A tethered multicopter is held down by two lifting eyes, one a side. Each eye needs an anchor in the fork between two frame tubes. Datum: the eye's vertical axis, at the level of the tubes' top faces.

- The tubes are aluminium 6061, 30 mm wide. One runs straight fore and aft. The other diverges from it by 19.9 degrees toward the rear. Each has its near face 23 mm from the datum.
- The eye hangs below on an M8 bolt that is put in from above.
- When the tether snatches, the eye is pulled with 2,100 N, 30 degrees from plumb toward the craft's middle, at a point 26.5 mm below the datum.
- The anchor must not depend on its joints to resist the downward pull.
- Right and left sides are mirror images.
- Two a year.

If the anchor lies on top of the tubes, the pull presses it onto them and the welds only keep it in place. A flat plate does that. It laps 20 mm onto each tube, and one slanted edge follows the diverging one. Being flat, it serves the other side turned over.

The downward part of the pull is 1,819 N. Across the 46 mm gap it bends the plate with 21 N m. The sideways part, 1,050 N at about 29.5 mm from the plate's middle, adds 15.5 N m on either side of the bolt. The plate is 70 mm long, or 61 mm net of the 9 mm hole. At 6 mm thick the stress is about 100 MPa, below the 110 MPa of 6061 softened by welding. At 5 mm it would be over 140.

It is laser-cut from 6061 to weld to the tubes, with its corners rounded to 4 mm.

CAD program (CadQuery, mm):

```python
"""Tether plate. Bridges the fork of lower rail and rear sill; drawn for the right side, about the eye's axis."""

import math
import cadquery as cq


def sin(degrees):
    return math.sin(math.radians(degrees))


def cos(degrees):
    return math.cos(math.radians(degrees))


def tan(degrees):
    return math.tan(math.radians(degrees))


TUBE = 30
HALF = TUBE / 2
ROTOR_RING = 1100  # radius of the six axes, and the distance between neighbours
RAIL_X = 175
MID_W = 40  # the middle post is 40 x 30, so that a sill's whole mitre and its bead land on it
MID_X = RAIL_X + HALF + MID_W / 2
ROOT_X = MID_X  # where the slanted arms and the sills start
SWEEP = math.degrees(math.atan2(ROTOR_RING * cos(60) - ROOT_X, ROTOR_RING * sin(60) - HALF))
TETHER_Y = -135  # abreast of the loaded centre of mass
FORK_W = ROOT_X - (TETHER_Y + HALF) * tan(SWEEP) - HALF / cos(SWEEP) - RAIL_X - HALF
EYE_ROOM = FORK_W * cos(SWEEP) / (1 + cos(SWEEP))  # from the eye's axis to either tube
TETHER_PLATE_L, TETHER_PLATE_T, TETHER_LAP = 70, 6, 20  # the plate lies on both tubes, so the pull presses it onto them
CLEAR = {3: 3.4, 4: 4.5, 5: 5.5, 8: 9}  # clearance holes

reach, half = EYE_ROOM + TETHER_LAP, TETHER_PLATE_L / 2
plate = (
    cq.Workplane("XY")
    .polyline([(-reach, half), (-reach, -half), *((reach / cos(SWEEP) - y * tan(SWEEP), y) for y in (-half, half))])
    .close()
    .extrude(TETHER_PLATE_T)
    .edges("|Z")
    .fillet(4)
    .faces(">Z")
    .workplane(origin=(0, 0, 0))
    .hole(CLEAR[8])
)

result = plate
```
